- Body of the last rotary drive of a robot arm, between wrist and tool.
- Datum: the wrist's front face on the tool axis; plus is toward the tool.
- Wrist: a 54 mm bore, 17.8 deep, and eight M3 threads on a 60 circle, the first at 22.5°. Its nose is 69 across, less two flats, 66 apart, that reach 16 back from the face; neither round nor flats may be overhung. At the end of the wrist's swing a flat meets a 20 mm rubber tube, whose middle then lies at −6.6. The swing drive's peak torque sinks the flat 0.9 into the tube, whose middle is then at −5.7.
- Gear: a fixed ring 50 across, from −15 to −9, held by six M3 on a 44 circle from behind. The motor's mounting ring follows it and must be centred with it. A cup 35.4 across turns inside, up to +9.5.
- Output bearing: 25 × 41 × 8, from +12 to +20. A front ring clamps it, centres on its last 2 mm, and has four M3 screws of its own on the 60 circle.
- Peak torque is 23 N·m; 30 N of payload hangs at +33.
- Greased inside, dust outside. 400 a year.

Gear, motor and bearing must share one axis, and every surface is round. So it is turned from 6061 bar, then drilled and anodised black.

One 50 mm bore takes both the gear's fixed ring and the motor ring, so neither can sit off-centre to the other. The spigot round it is 53.96 across, which leaves a 2 mm wall inside the wrist's bore. The gear's screws go into threads 7 mm deep beyond the seat, where the metal is thicker.

In front the body is 68 across, just inside the nose's round. But it stands 1 mm over each flat, which the brief forbids. The flat meets the rubber tube first, with 1.5 mm still free at the body's edge; at the swing drive's peak torque only 0.2 mm is left, and a harder blow drives that edge into the rubber. So two flats, 66 apart and in line with the wrist's, must be milled along the body's 68 mm round before it is anodised. The cup turns in a 38 mm bore with 1.3 mm round it. The bearing's seat is 6 deep for an 8 mm bearing, so 2 mm stands proud for the front ring. Eight 3.4 mm holes pass the wrist screws. The ring's four threads lie between them, so the drive can be closed on the bench.

The part in FreeCAD (millimetres):

```python
"""J6 housing, the drive's body. Z is the tool axis and points toward the tool; the wrist's front face, the brief's datum, is at z = 50."""

import math
import FreeCAD as App
import Part
from FreeCAD import Vector

LEAD = 0.5
PITCH = {3: 0.5}
CLEAR = {3: 3.4}
FIT = 0.04
PEEL = 0.2


def polar(r, angle):
    return r * math.cos(math.radians(angle)), r * math.sin(math.radians(angle))


def ring(d, count, start=0):
    return [polar(d / 2, start + 360 * k / count) for k in range(count)]


# Strain wave component set: the circular spline
C14_OD = 50
C14_WIDTH = 6
C14_PCD = 44
C14_COUNT = 6
CROSSED_ROLLER = (25, 41, 8)
WR_FACE = 50
J6_MOTOR = 26
J6_ADAPTER = 9
J6_BORE = 54
J6_SPIGOT = 2.5
J6_SEAT = J6_MOTOR + J6_ADAPTER + C14_WIDTH
J6_BEARING = 62
J6_D = 68
J6_SCREWS = ring(60, 8, 22.5)
J6_PILOT_DEPTH = 2.2
J6_RING_SCREWS = ring(60, 4, 45)  # they clamp the bearing before the drive goes into the wrist


def chamfered(profile):
    """The corners (r, z) of a half section; a third number is the chamfer at that corner."""
    points = []
    for before, (r, z, *size), after in zip(profile[-1:] + profile, profile, profile[1:] + profile[:1]):
        for other in (before, after) if size else ():
            k = size[0] / math.dist(other[:2], (r, z))
            points.append((r + (other[0] - r) * k, z + (other[1] - z) * k))
        points += [] if size else [(r, z)]
    return points


def section(profile):
    points = [Vector(r, 0, z) for r, z in chamfered(profile)]
    return Part.Face(Part.makePolygon(points + points[:1]))


def drilled(top, end, d, points):
    """Plain through holes along Z."""
    way = Vector(0, 0, 1 if end > top else -1)
    return [Part.makeCylinder(d / 2, abs(end - top), Vector(x, y, top), way) for x, y in points]


def tapped(top, end, size, points):
    """Blind tapped holes along Z, drilled a little deeper than end."""
    way = 1 if end > top else -1
    direction = Vector(0, 0, way)
    drill = size - PITCH[size]
    deeper = 3 * PITCH[size]
    tip = drill / 2 / math.tan(math.radians(70))
    tools = drilled(top, end, size, points)
    for x, y in points:
        tools.append(Part.makeCylinder(drill / 2, deeper, Vector(x, y, end), direction))
        tools.append(Part.makeCone(drill / 2, 0, tip, Vector(x, y, end + way * deeper), direction))
    return tools


J6_SPLINE = J6_MOTOR + J6_ADAPTER
J6_SHOULDER = J6_BEARING + CROSSED_ROLLER[2] + PEEL
J6_PILOT = (J6_BORE - FIT) / 2
J6_BACK = J6_SPLINE - J6_SPIGOT
J6_JOINT = J6_SHOULDER - J6_PILOT_DEPTH
J6_HOUSING = [(C14_OD / 2, J6_BACK, 0.3), (J6_PILOT, J6_BACK, LEAD), (J6_PILOT, WR_FACE), (J6_D / 2, WR_FACE, LEAD), (J6_D / 2, J6_JOINT, 0.3),
              (CROSSED_ROLLER[1] / 2, J6_JOINT, 0.3), (CROSSED_ROLLER[1] / 2, J6_BEARING), (19, J6_BEARING), (19, J6_SEAT), (C14_OD / 2, J6_SEAT)]

spline_screws = tapped(J6_SEAT, J6_SEAT + 7, 3, ring(C14_PCD, C14_COUNT))
wrist_screws = drilled(J6_JOINT, WR_FACE, CLEAR[3], J6_SCREWS)
ring_screws = tapped(J6_JOINT, J6_JOINT - 8.5, 3, J6_RING_SCREWS)

piece = section(J6_HOUSING).revolve(Vector(0, 0, 0), Vector(0, 0, 1), 360)
result = piece.cut(spline_screws + wrist_screws + ring_screws)
Part.show(result)
```
